Two upright posts on each side of a sprayer's frame carry an outrigger for a castor wheel. This member joins the posts at the outrigger's height. On the right side it also holds a terminal strip.

- The posts are 30 mm wide, and their facing sides are 140 mm apart.
- When the castor strikes a root, the outrigger brings in 750 N fore and aft and a tilting moment of 300 N m. The posts share both with this member.
- The terminal strip lies on top, along the member, centred 65 mm ahead of the rear post's face. It is 68 × 21 mm and is held by two 2.9 mm tapping screws, 46 mm apart.
- One pattern must serve left and right.
- Open to rain. Twenty a year, welded in.

The joint needs a short, stiff strut with a flat top, so I choose 30 × 30 × 2 square tube in S235, sawn to 140 mm. It is as wide as the posts and welds to them all round.

The thrust hardly matters: 750 N on about 220 mm² is 3.4 MPa. The tilting moment counts for more. If this tube took all 300 N m without help from the posts, it would see 300,000 / 1,865 = 161 MPa, still below the 235 of the steel.

For the terminal strip I drill two 2.3 mm pilot holes, 42 and 88 mm from the rear end, through the top wall only. The 2 mm wall gives the tapping screws their hold. Both sides get the holes, so there is only one part to stock. On the left no strip covers them. Left open, they would let rain run into a tube that is welded shut at both ends and has no drain, and rust it from inside. So after painting I close both left holes with 2.9 mm tapping screws set in sealant, two more screws for each machine. The strip's own two screws get sealant too.

The part in CadQuery (millimetres):

```python
"""Inner tie. z runs forward from the rear post's face, and x points up."""

import cadquery as cq

SIDES = (-1, 1)  # toward the rear, toward the front
TUBE, WALL = 30, 2
TUBE_INNER_R = 1
SHORT_POST_X = 900
FRONT_POST_X = 1070
STRIP_X = 980
STRIP_POLES = 6
STRIP_PITCH = 11.5
STRIP_PILOT = 2.3


def tube(length, w=TUBE, h=TUBE, wall=WALL):
    """Steel tube along z."""
    outer = cq.Workplane("XY").rect(w, h).extrude(length).edges("|Z").fillet(TUBE_INNER_R + wall)
    inner = (
        cq.Workplane("XY")
        .rect(w - 2 * wall, h - 2 * wall)
        .extrude(length)
        .edges("|Z")
        .fillet(TUBE_INNER_R)
    )
    return outer.cut(inner)


def make_outrigger_tie():
    return tube(FRONT_POST_X - SHORT_POST_X - TUBE)


STRIP_SCREWS = [s * (STRIP_POLES / 2 - 1) * STRIP_PITCH for s in SIDES]


def make_inner_tie():
    pilots = (
        cq.Workplane("YZ")
        .pushPoints([(0, STRIP_X + x - SHORT_POST_X - TUBE / 2) for x in STRIP_SCREWS])
        .circle(STRIP_PILOT / 2)
        .extrude(TUBE)
    )
    return make_outrigger_tie().cut(pilots)  # on the left, screws set in sealant close these


result = make_inner_tie()
```
